A carriage runs on grooved track rollers between two steel shafts. Two of its four rollers must be adjustable sideways by a few tenths of a millimetre, to take out the play, and then stay put. Design the pin that carries such a roller.

The roller has a 5 mm bore, is 8 mm wide and has an inner ring 8 mm across. It lies against the underside of an aluminium bar 5.5 mm thick, which has a 4 mm reamed hole. Take that underside as datum. The housing's floor is 14 mm below it. A toothed belt passes 13.75 mm above it and returns over the floor, with the tips of its teeth 9.75 mm below the datum. The fitter can reach the pin only from above.

The worst load comes when the carriage hits its end stop: about 215 N along the pin's axis, acting at the roller's groove, 10.5 mm off centre. Adjustment happens once, at assembly. We need six per machine, 360 a year.

Turning the pin has to move the roller, so its 4.98 mm journal stands 0.4 mm off the shank's centre. That gives 0.4 mm either way. A 7.5 mm head, 1.2 mm thick, holds the inner ring from below. Its underside lies 9.2 mm below the datum, only 0.55 mm above the teeth of the belt's lower run, so the head must not grow thicker. The journal is 7.8 mm long, 0.2 mm less than the ring, so tightening clamps the ring against the bar.

The 3.97 mm shank turns in the reamed hole. Its M4 thread starts 3.2 mm beyond the journal, inside the bar, so the bending falls on plain metal. There 215·10.5 = 2,260 N mm gives about 370 MPa. Quenched and tempered 42CrMo4 carries that with room for the nut's tension.

The tip ends 12.5 mm above the datum, 1.25 mm under the belt, with a 1.2 mm driver slot to hold the setting while a nut is tightened. The pin is turned from bar; journal and slot are milled before parting off.

The part in FreeCAD (millimetres):

```python
"""Eccentric pin, upright about its shank's axis; z = 0 is the head's upper face, 8 mm below the bar's underside."""

import FreeCAD as App
import Part
from FreeCAD import Vector

THROW = 0.4
PIN_HEAD_D = 7.5
PIN_HEAD = 1.2
PIN_JOURNAL_D = 4.98
PIN_JOURNAL = 7.8
ECCENTRIC_LONG = 20.5
DRIVER_SLOT = 1.2
DRIVER_DEEP = 1

SHANK_D = 3.97
ENDS = 0.1  # chamfer on the head's rims and the shank's end

head = Part.makeCylinder(PIN_HEAD_D / 2, PIN_HEAD, Vector(0, 0, -PIN_HEAD))
head = head.makeChamfer(ENDS, [e for e in head.Edges if isinstance(e.Curve, Part.Circle)])

journal = Part.makeCylinder(PIN_JOURNAL_D / 2, PIN_JOURNAL, Vector(THROW, 0, 0))

shank = Part.makeCylinder(SHANK_D / 2, ECCENTRIC_LONG - PIN_JOURNAL, Vector(0, 0, PIN_JOURNAL))
shank = shank.makeChamfer(ENDS, [e for e in shank.Edges
                                 if isinstance(e.Curve, Part.Circle)
                                 and abs(e.CenterOfMass.z - ECCENTRIC_LONG) < 1e-4])

driver_slot = Part.makeBox(10, DRIVER_SLOT, 2 * DRIVER_DEEP,
                           Vector(-5, -DRIVER_SLOT / 2, ECCENTRIC_LONG - DRIVER_DEEP))

pin = head.multiFuse([journal, shank]).removeSplitter().cut(driver_slot)

result = pin
Part.show(result)
```
